A torch hose and four motor leads share the way through a robot's roll axis. This part carries the hose and keeps it from chafing the leads.

Positions are behind the floor of the front socket.
- Front socket: 54.4 mm across, 6 mm deep. A 2 mm pin stands 1.3 mm into it, 3 mm behind the floor, and must turn the part with the forearm.
- Rear socket: also 54.4 mm, with its floor at 274.4 mm. It stands still while the part turns ±180° in it.
- A shaft seal for 53.975 mm runs on the part from 256 to 264 mm.
- Both sockets open into 50 mm bores for the hose, whose ends are 44 mm.
- The leads, 5 mm each, lie outside it within a 66.7 mm bore.
- It must draw out to the rear once that socket is removed, and with it the wire feeder, whose torch connector stands in line at 385 mm.

Make 300 a year.

The seal fixes the outside at 53.975 mm. Inside the 66.7 mm bore that leaves 6.35 mm for the 5 mm leads.

The inside is free, and I make it as wide as I can. A 1 mm wall gives a bore of 52 mm, so the tube's ends lie 1 mm behind the edge of the 50 mm bores and the hose ends can't catch on them. A hose end that leaves the tube can still catch on the next bore's edge, which stands 1 mm in, so both sockets need a 1 mm chamfer there. A plastic tube would need a thicker wall to stay round under the seal. Stainless steel also gives the lip a surface that doesn't rust in fume.

The length is 274 mm, with 0.4 mm of end play between the sockets. Nothing else holds the part, so it draws straight out. A notch in the front edge, 2.4 mm wide and 5 mm deep, slides over the pin and takes the turning. The ends are turned square with broken edges, and the notch is milled.

The model, in CadQuery:

```python
"""Hose guide. It keeps the torch hose off the motor leads. It only lies between its two sockets, and once it is drawn out to the rear, the leads pass with their plugs.
It lies along z with its front up: the front socket's floor is at z = 148."""

import cadquery as cq

GUIDE_D = 53.975
GUIDE_WALL = 1
GUIDE_ENDS = (-126, 148)
GUIDE_NOTCH = (2.4, 5)

GUIDE_BORE = GUIDE_D - 2 * GUIDE_WALL

wide, deep = GUIDE_NOTCH
notch = (
    cq.Workplane("YZ", origin=(-GUIDE_D / 2, 0, GUIDE_ENDS[1]))
    .slot2D(2 * deep, wide, 90)
    .extrude(3 * GUIDE_WALL)
)
guide = (
    cq.Workplane("XY", origin=(0, 0, GUIDE_ENDS[0]))
    .circle(GUIDE_D / 2)
    .circle(GUIDE_BORE / 2)
    .extrude(GUIDE_ENDS[1] - GUIDE_ENDS[0])
    .edges("%CIRCLE")
    .chamfer(0.3)
    .cut(notch)
)

result = guide
```
